Forklift mast rollers need a short fixed axle each. Datum: the face of the 20 mm steel plate or rail web that carries it, outward positive. The carrier has a 40 mm hole and can be welded from behind. On a rail, the carriage's pads slide over that back, so nothing may stand out from it.

The roller bearing has a 40 mm bore and is 32 mm wide. It must be pressed on and must not rub on the carrier. It carries up to 22 kN across the axle.

The same axle guides the mast sideways. A bronze pad, 46 mm in diameter and 4 mm thick, with a stem 24.9 mm thick and 20 mm long, slides in its outer end and bears on a steel web 43 mm from the datum. The pad must be adjustable from behind, over about 2.8 mm either way, and lock there. It takes two M16 × 16 set screws, one behind the other. Greased, indoor, 2,400 a year.

Everything here is round about one axis, so it is a turned part, in S355 because it will be welded. The spigot fits the 40 mm hole closely and bears there, but the weld must share the load. On the spigot's 15 mm of full diameter alone, 22 kN acting 27.5 mm from their middle would press the hole's edge with 440 MPa, above the steel's yield. The spigot stops 1 mm short of the carrier's back, and a 4 mm chamfer gives the weld its groove. The weld runs all round and fills it: with a 4 mm throat at 18 mm radius it could take all the tipping about that middle, 22 kN × 27.5 mm = 605 N m, at 149 MPa, and leave the hole only the 22 kN across. On a rail it is then ground flush, for the pads that pass.

A 50 mm collar, 4 mm thick, seats on the carrier and keeps the roller off it. The seat beyond is 40.02 mm for the press fit and as long as the roller.

From the outer end a 25 mm socket, 21 mm deep, takes the pad's stem. An M16 thread runs from it right through to the back: one screw sets the pad, the second locks it.

The hollow core costs little strength. With 22 kN acting 20 mm from the carrier's face, bending is 440 N m. Over a 40 mm section with a 16 mm hole that is 72 MPa.

The model, in build123d:

```python
"""Roller stub."""

import math
from build123d import *

ROLLER_BORE = 40
ROLLER_W = 32
STUB_D = 40
STUB_COLLAR = 4
STUB_SEAT = 19
PAD_BORE = 25
PAD_STEM = 20
PAD_SCREW = (16, 16)
X, Y, Z = Vector(1, 0, 0), Vector(0, 1, 0), Vector(0, 0, 1)
ADD = Mode.ADD
CUT = Mode.SUBTRACT
STUB_END, ROLLER_SEAT = STUB_COLLAR + ROLLER_W, ROLLER_BORE / 2 + 0.01  # m6: the roller is pressed on
STUB_FIT = STUB_D / 2 - 0.02
STUB_PROFILE = [(0, -STUB_SEAT), (STUB_FIT - 4, -STUB_SEAT), (STUB_FIT, 4 - STUB_SEAT), (STUB_FIT, 0), (25, 0), (25, STUB_COLLAR),
                (ROLLER_SEAT, STUB_COLLAR), (ROLLER_SEAT, STUB_END - 1), (ROLLER_SEAT - 1, STUB_END), (0, STUB_END)]
PAD_SOCKET = PAD_STEM + 1


def tan(degrees):
    return math.tan(math.radians(degrees))


def outline(*corners):
    """A sketch through corners (u, v), or (u, v, radius) where they are rounded."""
    points, turns = [Vector(*c[:2]) for c in corners], []
    for k, (corner, here) in enumerate(zip(corners, points)):
        back, on_ = (points[k - 1] - here).normalized(), (points[(k + 1) % len(points)] - here).normalized()
        r, half = sum(corner[2:]), math.radians(back.get_angle(on_) / 2)
        crest = here + (back + on_).normalized() * (r / math.sin(half) - r) if r else None
        turns.append((here + back * r / math.tan(half), crest, here + on_ * r / math.tan(half)))
    with BuildSketch(mode=Mode.PRIVATE) as sketch:
        with BuildLine():
            for (start, crest, finish), following in zip(turns, turns[1:] + turns[:1]):
                if crest is not None:
                    ThreePointArc(start, crest, finish)
                if (following[0] - finish).length > 1e-4:
                    Line(finish, following[0])
        make_face()
    return sketch.sketch


def pad(sketch, axis, start, finish, mode=ADD):
    """Extrudes a sketch along x (sketched in y, z), y (in x, z) or z (in x, y)."""
    plane, way = {"x": (Plane.YZ, X), "y": (Plane.XZ, Y), "z": (Plane.XY, Z)}[axis]
    extrude(sketch.moved(Location(way * start) * plane.location), amount=finish - start, dir=way, mode=mode)


def boss(d, axis, start, finish, spots=((0, 0),), mode=ADD):
    with BuildSketch(mode=Mode.PRIVATE) as circles:
        with Locations(*spots):
            Circle(d / 2)
    pad(circles.sketch, axis, start, finish, mode)


def holes(d, axis, start, finish, spots=((0, 0),)):
    boss(d, axis, start, finish, spots, CUT)


def turned(profile, mode=ADD):
    revolve(outline(*profile).moved(Plane.XZ.location), Axis.Z, mode=mode)


floor = STUB_END - PAD_SOCKET
with BuildPart() as p:
    turned(STUB_PROFILE)
    holes(PAD_SCREW[0], "z", -STUB_SEAT, STUB_END)
    turned([(0, floor - PAD_BORE / 2 / tan(59)), (PAD_BORE / 2, floor), (PAD_BORE / 2, STUB_END), (0, STUB_END)], CUT)

result = p.part
```
